Carrying a track's drive wheel outside a hull and turning it from a gearbox inside, this shaft works in water and grit. Measured outward from the hull's outer face, the gearbox's 35 mm bore with one 10 mm keyway spans -95 to -35, two 40 x 80 x 18 bearings sit at -26 to -8 and 14 to 32, a hard ring of 40 mm bore fills 32 to 43, and the wheel's hub, bored 35 with two opposite 10 mm keyways, spans 43 to 85 and is drawn inward by an M12 screw with 55 kN. The wheel puts 5 kN across the shaft at 93 and up to 260 N m through it; 80 are made a year.

Bending stress is worst where the hub's key seats begin, at 45.5 mm: 5000 × 47.5 = 237 N m. Two seats 5 mm deep leave about 2900 mm³ of section modulus in the 35 mm seat, so the stress is about 82 MPa. The screw's pull adds 55 000/870 = 63 MPa, and torsion 31 MPa of shear on the full section. Stainless 420 bears this and resists rust beside the seal.

The shaft is 175 mm long, turned from both ends, with ground journals. A 50 mm collar between the bearings gives each a shoulder. The hub's seat is 0.02 mm over size for a press fit and starts with a 1.5 mm fillet, while the gearbox end is 0.04 under so that it slides in.

The shaft stops at 84, 1 mm inside the hub's face, so the M12 screw clamps the hub and not the shaft's end. The gearbox key is 50 long; at 260 N m its seat sees 14.9 kN over 40 × 4.2 mm of flank, 88 MPa.

The model, in CadQuery:

```python
"""Drive shaft."""

import cadquery as cq

SIDES = (-1, 1)
UP = (0, 0, 1)
PITCH = {3: 0.5, 4: 0.7, 5: 0.8, 6: 1, 8: 1.25, 10: 1.5, 12: 1.75, 16: 1.5}
KEY_W = 10
KEY_H = 8
KEY_SUNK = 5
PLAY, JOURNAL_GRIP = 0.04, 0.01  # off a spigot that slips into its bore; onto a bearing's journal (k5), whose outer ring stands still and slips into its seat (H7)
SHAFT_D, SHAFT_END, SHAFT_COLLAR, SHAFT_THREAD, SHAFT_FILLET = 40, 35, 50, 28, 1.5
SHAFT_STEPS = (-91, -34, -8, 14, 41, 84)  # from the hull's outer face: end, journal, collar, journal, hub seat, end
HUB_GRIP = 0.02
HUB_SCREW = 12
HUB_KEY_Z = 63.5
HUB_KEY_L = 36
GEARBOX_KEY_Z = -63
GEARBOX_KEY_L = 50


def tapped(body, d, depth):
    """A blind thread, with the tap drill's run-out under it."""
    body = body.faces(">Z").workplane(origin=(0, 0, 0)).hole(d - PITCH[d], depth + 2 * PITCH[d])
    return body.faces(">Z").workplane(origin=(0, 0, 0)).hole(d, depth)


def shaft_section():
    a, b, c, d, e, f = SHAFT_STEPS
    end, journal, collar, seat = (SHAFT_END - PLAY) / 2, (SHAFT_D + JOURNAL_GRIP) / 2, SHAFT_COLLAR / 2, (SHAFT_END + HUB_GRIP) / 2
    return (
        cq.Workplane("XZ")
        .moveTo(0, a)
        .lineTo(end - 1, a)
        .lineTo(end, a + 1)
        .lineTo(end, b)
        .lineTo(journal - 1, b)
        .lineTo(journal, b + 1)
        .lineTo(journal, c)
        .lineTo(collar - 0.5, c)
        .lineTo(collar, c + 0.5)
        .lineTo(collar, d - 0.5)
        .lineTo(collar - 0.5, d)
        .lineTo(journal, d)
        .lineTo(journal, e - 0.8)
        .lineTo(journal - 0.8, e)
        .lineTo(seat + SHAFT_FILLET, e)
        .tangentArcPoint((-SHAFT_FILLET, SHAFT_FILLET))
        .lineTo(seat, f - 1)
        .lineTo(seat - 1, f)
        .lineTo(0, f)
        .close()
    )


def key_seat(z, length, side=1):
    plane = cq.Plane(origin=(side * (SHAFT_END / 2 - KEY_SUNK), 0, z), xDir=UP, normal=(side, 0, 0))
    return cq.Workplane(plane).slot2D(length, KEY_W).extrude(KEY_H)


shaft = shaft_section().revolve(360, (0, 0), (0, 1))
for side in SIDES:
    shaft = shaft.cut(key_seat(HUB_KEY_Z, HUB_KEY_L, side))
shaft = shaft.cut(key_seat(GEARBOX_KEY_Z, GEARBOX_KEY_L))
shaft = tapped(shaft, HUB_SCREW, SHAFT_THREAD)

result = shaft
```
